The cable reel's drum motor and its belt pulley sit behind the reel's open front, where hands reach for the cable. We need a guard over them, 300 a year.

The motor hangs on an upright plate 6 mm thick. Take the centre of that plate's curved edge as datum, at the plate's right face. The edge has a radius of 138.5 mm from the front to the top, then runs level to 55 mm behind the centre. Two M3 threads enter the level edge from above, 15 and 45 mm behind the centre and 3 mm from the right face.

The reel's side plate stands 93 mm to the left. A sill lies 6 mm above the centre's height. The motor stays within 114 mm of the centre, and the three posts that carry its plate from the side plate stay within 131 mm. To tension the belt, the motor plate slides up to 3 mm forward or back. The belt leaves to the rear. Expect spray and knocks by hand, no steady load.

The guard has to close the front and top and leave the rear open for the belt. A strip that follows the motor plate's own edge does this with one curve, so I laser-cut it from 1.5 mm 5052 and roll it. This alloy rolls well and, anodised, stands the spray.

The inside radius is 138.5 mm, so the strip lies on the edge, which backs it against a push from outside. It clears the motor by about 25 mm and the posts by 8 mm. The curve covers 86 degrees and not 90: its lower end then stops 3.7 mm above the sill, too little for a finger. A flat tail of 55 mm carries two 3.4 mm holes over the M3 threads.

It is 92 mm wide, which leaves 1 mm to the side plate. The motor plate can so be slid in with the guard already on it, and moved to tension the belt.

Screws in the tail alone don't make the guard safe. An upward pull of 10 N then lifts the curve's lower end by 7 mm (70 GPa, 25.9 mm⁴, free from the tail's first screw on), and the gap of 11 mm lets a finger in. A push of 50 N on the left edge, 86 mm out from the plate, then bends the tail at its screws with at least 209 MPa, and the alloy yields at 193 MPa.

So the guard has a third 3.4 mm hole, on the curve 10 degrees up from the centre's level and 3 mm from the right edge. I ask the motor plate's designer for an M3 thread under it, 8 mm deep toward the centre. That screw holds the lower end down. It sits 114 mm below the tail's screws, so together they take the same push as 38 N sideways, and the strip needs no fixing to the side plate.

The part in OpenSCAD (millimetres):

```openscad
// Motor guard.

$fn = 96;

CLEARANCE_M3 = 3.4;
REEL_W = 290;
PLATE_T = 5;
SHEET_T = 1.5;
REEL_IN = REEL_W - PLATE_T;
GUARD_AT = [145, 330];
GUARD_R = 140;
GUARD_U = -192;
GUARD_T = 6;
GUARD_FROM = 4;
GUARD_TAIL = 55;
GUARD_SCREWS = [160, 190];
GUARD_LOW_SCREW = 10;  // degrees up from the centre's level

GUARD_W = GUARD_U + REEL_IN - 1;

inner = GUARD_R - SHEET_T;
eps = 0.1;

function arc(r, from, to, steps = 86) =
    [for (i = [0:steps]) let (a = from + (to - from) * i / steps) r * [cos(a), sin(a)]];

// The bent sheet seen from the side, as (y, z)
module sheet() {
    polygon(concat(
        [[GUARD_TAIL, inner], [GUARD_TAIL, GUARD_R]],
        arc(GUARD_R, 90, 180 - GUARD_FROM),
        arc(inner, 180 - GUARD_FROM, 90)
    ));
}

module guard() {
    difference() {
        translate([-GUARD_W, 0, 0])
            rotate([90, 0, 90])
                linear_extrude(GUARD_W) sheet();

        for (v = GUARD_SCREWS)
            translate([-GUARD_T / 2, v - GUARD_AT[0], inner - eps])
                cylinder(d = CLEARANCE_M3, h = SHEET_T + 2 * eps);

        // holds the lower end down; cut from the centre outward
        translate([-GUARD_T / 2, 0, 0])
            rotate([90 - GUARD_LOW_SCREW, 0, 0])
                cylinder(d = CLEARANCE_M3, h = GUARD_R + 1);
    }
}

guard();
```
